One small part has three jobs on the drill's quill. It stops the quill from turning, it ends the stroke at both ends, and the balance rope hangs the quill's weight on it.

All radii are from the quill's axis.

- Quill: 90 mm outside, with a 43 mm bore in which the spindle turns. Its wall has a radial M20x1.5 thread, with a flat seat 25 mm wide at radius 43.
- Guide: a cast-iron wall from radius 45 to 62. Its lengthwise slot is 24 mm wide with round ends and allows 315 mm of stroke.
- Rope: 2.5 mm thick, pulling upward with 315 N at radius 72.

The power feed can run the quill into the end of the slot with 18 kN before its coupling slips. The part goes in from outside, through the slot, once the quill is in place. Grease and some chips are present. We need 120 a year.

The end stop sets the strength: 18 kN pushes sideways on a stud that stands out of the quill. I turn it from 42CrMo4.

A round body of 23.95 mm fills the 24 mm slot, so it guides the quill and fits the slot's round ends. It reaches radius 58, which gives 13 mm of contact: 18,000 / (24 x 13) = 58 N/mm² on the iron.

The weakest section is the 17.75 mm groove where the thread ends. With the force 11.5 mm out from the groove's inner end, it bends to 18,000 x 11.5 / 549 = 377 N/mm², even without help from the shoulder. Mild steel would yield there.

The M20x1.5 end stops at radius 22, half a millimetre short of the quill's bore, so it can't touch the spindle.

Beyond radius 58 the stud thins to 14 mm, with a 9 mm groove at radius 69 to 75 for the rope. A screwdriver slot in the outer end turns it in.

Hard stops and the drill's vibration can work a plain thread loose, and the quill would then lose its end stop and its balance rope, and could drop. So the M20x1.5 thread has a nylon locking patch, 10 mm long, in the middle of its 18 mm.

An ordinary patch of this size can take about 50 N m to turn, which is too much for a screwdriver. I order one that turns at 5 to 20 N m, and the stud is tightened with 30 N m by a spanner on the screwdriver's hexagon. That twists the 9 mm groove to 30,000 / 143 = 210 N/mm², which the steel bears. A stud that later turns in with less than 5 N m is replaced.

CAD program (CadQuery, mm):

```python
"""Quill key, drawn upright: z is the radius from the quill's axis, and r is from the key's own axis."""

import cadquery as cq

RUN = 0.05
QUILL_KEY_D = 24
LEAD = 0.5
PITCH = 1.5

# The profile of the shaft as (r, z), with a lead-in at both ends.
# Its M20x1.5 thread has a nylon locking patch from z = 26 to 36.
key = (
    cq.Workplane("XZ")
    .polyline([
        (0, 22),
        (20 / 2 - LEAD, 22),
        (20 / 2, 22 + LEAD),
        (20 / 2, 43),
        ((QUILL_KEY_D - RUN) / 2, 43),
        ((QUILL_KEY_D - RUN) / 2, 58),
        (14 / 2, 58),
        (14 / 2, 69),
        (9 / 2, 69),
        (9 / 2, 75),
        (14 / 2, 75),
        (14 / 2, 82 - LEAD),
        (14 / 2 - LEAD, 82),
        (0, 82),
    ])
    .close()
    .revolve(360, (0, 0), (0, 1))
)

# DIN 76: the groove in which a thread ends, below its shoulder.
thread_relief = (
    cq.Workplane("XY", origin=(0, 0, 43 - 2 * PITCH))
    .circle(20 / 2)
    .circle(20 / 2 - 0.75 * PITCH)
    .extrude(2 * PITCH)
)
key = key.cut(thread_relief)

# The slot across the upper end.
slot = cq.Workplane("XY", origin=(0, 0, 79)).rect(16, 2).extrude(3)
key = key.cut(slot)

result = key
```
